Surge current of 40 kA, 8/20 µs, must pass from a plug blade to a varistor's pad through a conductor that comes off the pad when the 0.2 mm layer of solder there melts at 138 °C. Measured from the centre of the pad's top face, with x forward, y down and z outward, the pad is 8 x 5.6 mm, and the blade's tail spans x = -19 to -13, runs upward from its end at y = -17.8 and has its outer face at z = 3. An insulating lever 1.2 mm thick, its underside at z = 0.2, waits with a 40° wedge at y = -1.8, pushes downward with 9 N and must lift the part 1.2 mm and slide beneath it; room ends at y = -23.4, x = 4.5 and z = 8, the air reaches 70 °C, and 200,000 are needed a year, two per device.

Two demands pull against each other here: enough section for the surge, and little enough stiffness for the lever to lift it. Brass C260, 0.4 mm thick, is blanked and formed, brazed to the blade on a 6 x 5 mm lap so that this end outlasts the solder, then tinned.

The foot is 8 mm wide, 3.2 mm², and warms by an estimated 40 K in a 40 kA pulse. From 70 °C that gives 110 °C, below the solder's 138 °C. The diagonal arm narrows to 7.1 mm and warms by about 50 K, still below it.

The arm is about 20 mm long from lap to ramp, so lifting it 1.2 mm takes roughly 3 x 110,000 x 0.038 x 1.2 / 20³ = 1.9 N. At twice the thickness it would take eight times that, 15 N, more than the lever's wedge can give.

A 40° ramp leads from the blade's level down to the foot and matches the wedge. The solder, 8 x 3.6 mm, takes the 9 N as 9 / 29 = 0.3 MPa of shear, plus prying; its creep at 70 °C must be tested.

The model, in CadQuery:

```python
"""Trip strip. A leaf brazed on the pole blade; a ramp leads down to the foot that is soldered on the pad.

The axes point as in the brief, but the centre of the pad's top face is at (29, 5.8, 8.4) here.
"""

from math import radians, tan
import cadquery as cq

WALL = 1.4
BLADE_T = 1
CASE_T = 17.8
LID_Z = CASE_T - WALL
MOV_T = 4.5
FOIL = 0.5
MOV_TOP = WALL + FOIL + MOV_T
WELL_X = 40.2
PIVOT = (3.9, 4)
DECK = 10.4
TRIP_X, TRIP_T, TRIP_R, TRIP_W, TRIP_Y0, TRIP_Y1 = 29, 0.4, 0.6, 8, -17, 8.4
PAD_H = 1.5
SOLDER_T = 0.2
PAD_TOP = MOV_TOP + FOIL + PAD_H
LEVER_Z = PAD_TOP + SOLDER_T
EDGE_T = 0.5
WEDGE = 40
HEEL_Y = PIVOT[1] + EDGE_T / tan(radians(WEDGE))           # the trip strip's ramp lies on the lever's wedge
KNEE_Y = HEEL_Y - (DECK + BLADE_T - LEVER_Z) / tan(radians(WEDGE))
SHANK_X0 = 10
SHANK_X1 = 16


def outline(corners):
    """A polygon whose corners are (x, y) or (x, y, radius)."""
    points = [c[:2] for c in corners]
    sketch = cq.Sketch().polygon(points + points[:1])
    for x, y, radius in (c for c in corners if len(c) == 3):
        sketch = sketch.reset().vertices(cq.selectors.NearestToPointSelector((x, y, 0))).fillet(radius)
    return sketch.reset()


def trip_corners(end):
    """Outline of the trip strip, from the blade's tail round to a tip at y = end."""
    x0, x1, y1 = TRIP_X - TRIP_W / 2, TRIP_X + TRIP_W / 2, TRIP_Y0 + TRIP_W
    return [(SHANK_X0, TRIP_Y0, 0.6), (SHANK_X1 + 2, TRIP_Y0, 4), (x1, -2, 4), (x1, end, 0.6), (x0, end, 0.6),
            (x0, 0, 1), (SHANK_X1, y1, 2), (SHANK_X0, y1, 0.6)]


root, shift = DECK + BLADE_T, TRIP_T * tan(radians(WEDGE / 2))
profile = outline(
    [(TRIP_Y0, root), (KNEE_Y, root, TRIP_R), (HEEL_Y, LEVER_Z, TRIP_R + TRIP_T), (TRIP_Y1, LEVER_Z), (TRIP_Y1, LEVER_Z + TRIP_T),
     (HEEL_Y + shift, LEVER_Z + TRIP_T, TRIP_R), (KNEE_Y + shift, root + TRIP_T, TRIP_R + TRIP_T), (TRIP_Y0, root + TRIP_T)])
blank = cq.Workplane("XY").placeSketch(outline(trip_corners(TRIP_Y1))).extrude(LID_Z)
strip = cq.Workplane("YZ").placeSketch(profile).extrude(WELL_X).intersect(blank)

result = strip
```
